Between a welded pedestal and the cast base of a robot we need a plate that gives the base a true seat. Positions are from the centre. The base has four feet about 110 mm square, centred at ±165, held by M16 bolts at (±185, ±185), and is located by two 12 mm pins at (190, −140) and (−190, 140), each 16 mm deep. Below lies a flange 484 mm square, as welded and not flat, with M12 threads at (±200, ±118) and (±118, ±200). An emergency stop brings 4.9 kN m of overturning moment. The pedestal is to be lifted by this plate. Yearly need: 300.

The weldment can't be trusted to be flat, so the accurate faces go on a loose plate that is milled before it is fitted and then levelled on shims at each bolt.

The blank is S235, 25 mm thick and 500 mm square, laser-cut with a 300 mm hole that takes out about 14 kg. Four corner seats are milled 2 mm down. They and the two dowel holes are cut in one set-up, so the base sits flat and square.

With the arm over a corner the moment pulls 4,900 / 0.52 = 9.4 kN on one M16 bolt, and 23 mm of thread carries that. The eight M12 bolts lie under the feet, close to the load. Their counterbores are 13 mm deep for heads 12 mm high, so nothing touches the base. Two M12 threads at (0, ±205) take lifting eyes.

CAD program (CadQuery, mm):

```python
"""Top plate."""

import math
import cadquery as cq


def corners(x, y, about=(0, 0)):
    return [(about[0] + i * x, about[1] + j * y) for i, j in ((1, 1), (-1, 1), (-1, -1), (1, -1))]


CLEAR = {3: 3.4, 4: 4.5, 5: 5.5, 6: 6.6, 8: 9, 10: 11, 12: 13.5, 16: 17.5}
EYE_M = 12
PED_W = 500
TOP_T = 25
TOP_SEAT, TOP_PAD, TOP_PAD_AT = 23, 160, 180  # four seats for the base's feet
TOP_M = 12
TOP_BOLTS = corners(200, 118) + corners(118, 200)
TOP_SUNK = (20, 13)
TOP_EYES = [(0, 205), (0, -205)]
TOP_OPENING = 300
BASE_BOLTS = corners(185, 185)
BASE_DOWELS, BASE_DOWEL, BASE_DOWEL_IN = [(190, -140), (-190, 140)], (12, 28), 16  # a round pin and a diamond pin, whose lands lie square to the line between them


def ream(d, mouth, depth, run_on=1.5):
    """A blind H7 hole."""
    core = (round(d) - 0.2) / 2
    end = mouth - depth
    under = end - run_on  # of the drill, past the reamer
    return (
        cq.Workplane("XZ")
        .polyline([
            (0, under - core * math.tan(math.radians(20))),
            (core, under),
            (core, end),
            (d / 2, end),
            (d / 2, mouth),
            (0, mouth),
        ])
        .close()
        .revolve(360, (0, 0, 0), (0, 1, 0))
    )


seats = (
    cq.Workplane("XY", origin=(0, 0, TOP_SEAT))
    .pushPoints(corners(TOP_PAD_AT, TOP_PAD_AT))
    .box(TOP_PAD, TOP_PAD, TOP_T - TOP_SEAT, centered=(True, True, False))
    .edges("|Z")
    .fillet(25)
)

plate = (
    cq.Workplane("XY")
    .box(PED_W, PED_W, TOP_T, centered=(True, True, False))
    .edges("|Z")
    .fillet(3)
    .faces(">Z")
    .workplane(origin=(0, 0, TOP_T))
    .hole(TOP_OPENING)
    .cut(seats)
)

dowel_hole = ream(BASE_DOWEL[0], TOP_SEAT, BASE_DOWEL_IN)
for x, y in BASE_DOWELS:
    plate = plate.cut(dowel_hole.translate((x, y, 0)))

plate = (
    plate.faces(">Z")
    .workplane(origin=(0, 0, TOP_T))
    .pushPoints(TOP_BOLTS)
    .cboreHole(CLEAR[TOP_M], TOP_SUNK[0], TOP_T - TOP_SEAT + TOP_SUNK[1])
    .pushPoints(BASE_BOLTS)
    .hole(16)
    .pushPoints(TOP_EYES)
    .hole(EYE_M)
)

result = plate
```
